- Turns with the motor and bends a thin ball bearing oval, which drives a strain wave gear.
- Datum: front face of the bearing; depths run rearward.
- Bearing: bore 35.56 mm when round, 5.6 mm wide, corners 0.3 mm. Its inner race must sit ±0.41 mm oval, pressed on lightly and stopped at the rear. The inner race is 38.2 mm outside. The cage, 41 mm outside at the back, ends at 6.1 mm and needs backing.
- Motor: 10 mm shaft with a 24 mm flange whose face lies at 6 mm; four M3 threads on a 20 mm circle. Socket screws go in from the front and must not stand out.
- Torque 0.5 N m rated, 2 N m at worst; 3,500 rpm average.
- The gear behind it allows very little backlash.
- 3,000 a year, at low cost.

The balls run on the bearing's own race, so the cam needs no hard surface. It is turned from 42CrMo4 bar on a chucking stub, the oval is milled from the finished bore, and the stub is faced away.

The seat measures 36.39 by 34.75 mm. Its mean of 35.57 is 0.01 mm over the race's bore, which gives the light press. Gauging the long axis over the fitted bearing sorts each cam into a class 0.004 mm wide, to be paired with a gear set that suits it.

Behind the seat, an oval shoulder of 37.6 mm mean stops the inner race and stays below its outside. A round 42 mm flange backs the cage with 0.2 mm of room. A 24.5 mm recess, 1.5 mm deep, takes the motor flange. Counterbores of 6 × 3.2 mm sink the M3 heads and leave 2.8 mm of steel under them.

The part in CadQuery (millimetres):

```python
"""Cam. Oval seat of the flexible bearing, with a shoulder for its inner race and a flange behind its cage.

The bearing's front face lies at z = 18, and z points to the front.
"""

import cadquery as cq

EDGE = 0.3  # chamfer on edges and lead-ins
FINE_EDGE = 0.2  # chamfer on low steps and small holes
MODULE = 0.5
WAVE = 0.8 * MODULE  # at the balls: how far the cam pushes the thin gear round the bearing out on its long axis, and lets it in on the short one
CAM_D = 35.56  # bore of a size 20 flexible bearing
PRESS = 0.01  # k5; it stretches the inner race by 80 MPa
BALL_CLEAR, RACE_PLAY = 0.02, 0.01  # the bearing's radial clearance before fitting, and its outer race's play in the thin gear
BALL_PLAY = BALL_CLEAR - PRESS
RACE_WAVE = WAVE + RACE_PLAY / 2  # both plays close on the long axis, so the ovals make up for them
CAM_WAVE = RACE_WAVE + BALL_PLAY / 2
CAM_TOP, CAM_EDGE = 18, 0.5
CAM_BORE = 10  # H7, for the motor shaft
CAM_PCD, CAM_BOLTS, CAM_CLEAR = 20, 4, 3.4  # M3, ISO 273 medium
CAM_CBORE_D, CAM_CBORE_DEPTH = 6, 3.2  # for ISO 4762 heads
FLANGE_D, FLANGE_Z, FLANGE_TOP = 42, 10.5, 11.7
RECESS_D, RECESS_Z = 24.5, 12
SHOULDER_D = 37.6
BEARING_Z = 12.4


def half_section(points):
    """Closed outline (r, z) of a ring, to revolve."""
    return cq.Workplane("XZ").polyline(points).close()


def oval(d, z, wave=CAM_WAVE):
    """A circle of diameter d at height z, as the cam bends it; the long axis is x."""
    return cq.Workplane("XY", origin=(0, 0, z)).ellipse(d / 2 + wave, d / 2 - wave)


# Two bolt holes lie on the long axis. There it is gauged over its bearing, and paired with a gear set of the same class, in steps of 0.004
bore, recess = CAM_BORE / 2, RECESS_D / 2
cam = (
    cq.Workplane("XY", origin=(0, 0, FLANGE_Z))
    .circle(FLANGE_D / 2)
    .extrude(FLANGE_TOP - FLANGE_Z)
    .edges("%CIRCLE")
    .chamfer(FINE_EDGE)
    .union(oval(SHOULDER_D, FLANGE_TOP).extrude(BEARING_Z - FLANGE_TOP))
    .union(oval(CAM_D + PRESS, BEARING_Z).extrude(CAM_TOP - BEARING_Z).faces(">Z").edges().chamfer(CAM_EDGE))
    .cut(half_section([
        (0, FLANGE_Z), (recess + EDGE, FLANGE_Z), (recess, FLANGE_Z + EDGE), (recess, RECESS_Z), (bore + EDGE, RECESS_Z),
        (bore, RECESS_Z + EDGE), (bore, CAM_TOP - EDGE), (bore + EDGE, CAM_TOP), (0, CAM_TOP),
    ]).revolve(360, (0, 0, 0), (0, 1, 0)))
)
cam = (
    cam.faces(">Z")
    .workplane(origin=(0, 0, CAM_TOP))
    .polarArray(CAM_PCD / 2, 0, 360, CAM_BOLTS)
    .cboreHole(CAM_CLEAR, CAM_CBORE_D, CAM_CBORE_DEPTH)
    .faces(">Z")
    .workplane(origin=(0, 0, CAM_TOP))
    .polarArray(CAM_PCD / 2, 0, 360, CAM_BOLTS)
    .cskHole(CAM_CBORE_D, CAM_CBORE_D + 2 * EDGE, 90, depth=2 * EDGE)
)

result = cam
```
